- Carries a servo motor's rotor and delivers its torque. Sizes in mm; z = 0 at the mounting face, positive rearward.
- Output end, for the customer's hub: 35 +0.010/0, plain, 75 long from the tip at z = −79.
- Seal: 40 track, main lip at z = −1 and dust lip at z = 3 to 3.6, fitted over the tip.
- Front bearing: 40 bore, z = 10.5 to 28.5, locates the shaft both ways; pressed on from the front and kept by a 1.75 circlip.
- Rotor core: steel, 45 bore, 95 outside, z = 39 to 114, from the rear; passes on all the torque.
- Rear bearing: 25 bore, z = 123 to 138.
- Encoder coupling hub: 15 bore, z = 138.5 to 144.5.
- At the tip: 2,058 N radial and 980 N axial, with 50.1 N m peak, up to 2,500 rpm.
- 6,000 a year.

Parts come on from both ends, so the shaft steps down both ways from a 49 collar at z = 28.5 to 39. The front bearing stops on one face of it and the rotor core on the other.

It is turned from C45 bar between centre holes, and all seats are ground. C45 also lets the seal track be induction hardened. A small taper ahead of the track leads the seal lip on.

Bending is worst at the root of the 35 end: 2,058 × 75 / 4,209 = 37 MPa. In the circlip groove, 37.5 across, it is 36 MPa, so even a notch factor of 3 leaves about 110.

The core seat is 45.05. That shrink fit holds about 2,000 N m at a friction of 0.1, so there is no key to unbalance the rotor. Bearing seats are held to k5. Reliefs 0.3 deep at the ground shoulders let the bearings and core sit square.

CAD program (CadQuery, mm):

```python
"""Shaft."""

import math
import cadquery as cq

OUTPUT_D = 35
OUTPUT_L = 75
SHAFT_TIP = -79
SEAL = (40, 62, 7)  # its open, sprung side faces out, so that oil and water from outside close the lip
FRONT_BEARING = (40, 80, 18)
FRONT_BEARING_Z = 10.5
FRONT_BEARING_END = FRONT_BEARING_Z + FRONT_BEARING[2]
CLIP_GROOVE = (37.5, 1.85)  # DIN 471, 40 x 1.75
SHEET = 0.5
SHEETS = 168
STACK = SHEET * SHEETS
STACK_Z = 36
STACK_END = STACK_Z + STACK
CORE_SEAT = 45
CORE_GRIP = 0.05
CORE_DISH = (3, 6)  # front, rear
COLLAR_D = 49
SEAT_GRIP = 0.01  # k5 under the inner rings
REAR_BEARING = (25, 52, 15)
REAR_BEARING_Z = 123
REAR_BEARING_END = REAR_BEARING_Z + REAR_BEARING[2]
REAR_ABUTMENT = 32
STUB_D = 15
STUB_GRIP = 0.035
HUB = (36, 6)  # encoder coupling hub: outside, length
HUB_Z = REAR_BEARING_END + 0.5
SHAFT_END = HUB_Z + HUB[1]


def tan(degrees):
    return math.tan(math.radians(degrees))


CORE_FRONT = STACK_Z + CORE_DISH[0]
CORE_BACK = STACK_END - CORE_DISH[1]
STEP_Z = SHAFT_TIP + OUTPUT_L
CENTRE_HOLES = ((3.15, 7.5, 7.5), (1.6, 3.35, 3.5))  # front and rear: pilot, cone, depth; DIN 332 A, but the front cone is sunk to 7.5 instead of 6.7
JOURNALS = dict(output=OUTPUT_D, seal=SEAL[0], front=FRONT_BEARING[0] + SEAT_GRIP, core=CORE_SEAT + CORE_GRIP, rear=REAR_BEARING[0] + SEAT_GRIP, stub=STUB_D + STUB_GRIP)


def centre_hole(z, way, pilot, cone, depth):
    return (
        cq.Workplane("XZ")
        .polyline([
            (0, z),
            (0, z + way * depth),
            (pilot / 2, z + way * (depth - pilot / 2 / tan(59))),
            (pilot / 2, z + way * (cone - pilot) / 2 / tan(30)),
            (cone / 2, z),
        ])
        .close()
        .revolve(360, (0, 0), (0, 1))
    )


r = {name: d / 2 for name, d in JOURNALS.items()}
collar = COLLAR_D / 2
abutment = REAR_ABUTMENT / 2
groove = FRONT_BEARING_Z - CLIP_GROOVE[1]

# half section (radius, z), from the tip to the rear end
shaft = (
    cq.Workplane("XZ")
    .moveTo(0, SHAFT_TIP)
    # output journal
    .lineTo(r["output"] - 1.2, SHAFT_TIP)
    .lineTo(r["output"], SHAFT_TIP + 1.2)
    .lineTo(r["output"], STEP_Z - 1)
    .tangentArcPoint((1, 1))
    # seal seat and clip groove
    .lineTo(r["seal"] - 0.8, STEP_Z)
    .lineTo(r["seal"], STEP_Z + 1.2)
    .lineTo(r["seal"], groove)
    .lineTo(CLIP_GROOVE[0] / 2, groove)
    .lineTo(CLIP_GROOVE[0] / 2, FRONT_BEARING_Z)
    # front bearing seat, with a DIN 509 E relief, 0.3 deep, at its shoulder
    .lineTo(r["front"], FRONT_BEARING_Z)
    .lineTo(r["front"], FRONT_BEARING_END - 2.5)
    .lineTo(r["front"] - 0.3, FRONT_BEARING_END - 1.4)
    .lineTo(r["front"] - 0.3, FRONT_BEARING_END - 0.6)
    .tangentArcPoint((0.6, 0.6))
    # collar
    .lineTo(collar - 0.5, FRONT_BEARING_END)
    .lineTo(collar, FRONT_BEARING_END + 0.5)
    .lineTo(collar, CORE_FRONT - 0.3)
    .lineTo(collar - 0.3, CORE_FRONT)
    # core seat, with the same relief
    .lineTo(r["core"] - 0.3 + 0.6, CORE_FRONT)
    .tangentArcPoint((-0.6, 0.6))
    .lineTo(r["core"] - 0.3, CORE_FRONT + 1.4)
    .lineTo(r["core"], CORE_FRONT + 2.5)
    .lineTo(r["core"], CORE_BACK - 1)
    .lineTo(r["core"] - 1, CORE_BACK)
    # rear abutment
    .lineTo(abutment + 2, CORE_BACK)
    .tangentArcPoint((-2, 2))
    .lineTo(abutment, REAR_BEARING_Z - 0.3)
    .lineTo(abutment - 0.3, REAR_BEARING_Z)
    # rear bearing seat, with the same relief
    .lineTo(r["rear"] - 0.3 + 0.6, REAR_BEARING_Z)
    .tangentArcPoint((-0.6, 0.6))
    .lineTo(r["rear"] - 0.3, REAR_BEARING_Z + 1.4)
    .lineTo(r["rear"], REAR_BEARING_Z + 2.5)
    .lineTo(r["rear"], HUB_Z - 0.5)
    .lineTo(r["rear"] - 0.5, HUB_Z)
    # encoder stub
    .lineTo(r["stub"], HUB_Z)
    .lineTo(r["stub"], SHAFT_END - 0.5)
    .lineTo(r["stub"] - 0.5, SHAFT_END)
    .lineTo(0, SHAFT_END)
    .close()
    .revolve(360, (0, 0), (0, 1))
)

result = (
    shaft
    .cut(centre_hole(SHAFT_TIP, 1, *CENTRE_HOLES[0]))
    .cut(centre_hole(SHAFT_END, -1, *CENTRE_HOLES[1]))
)
```
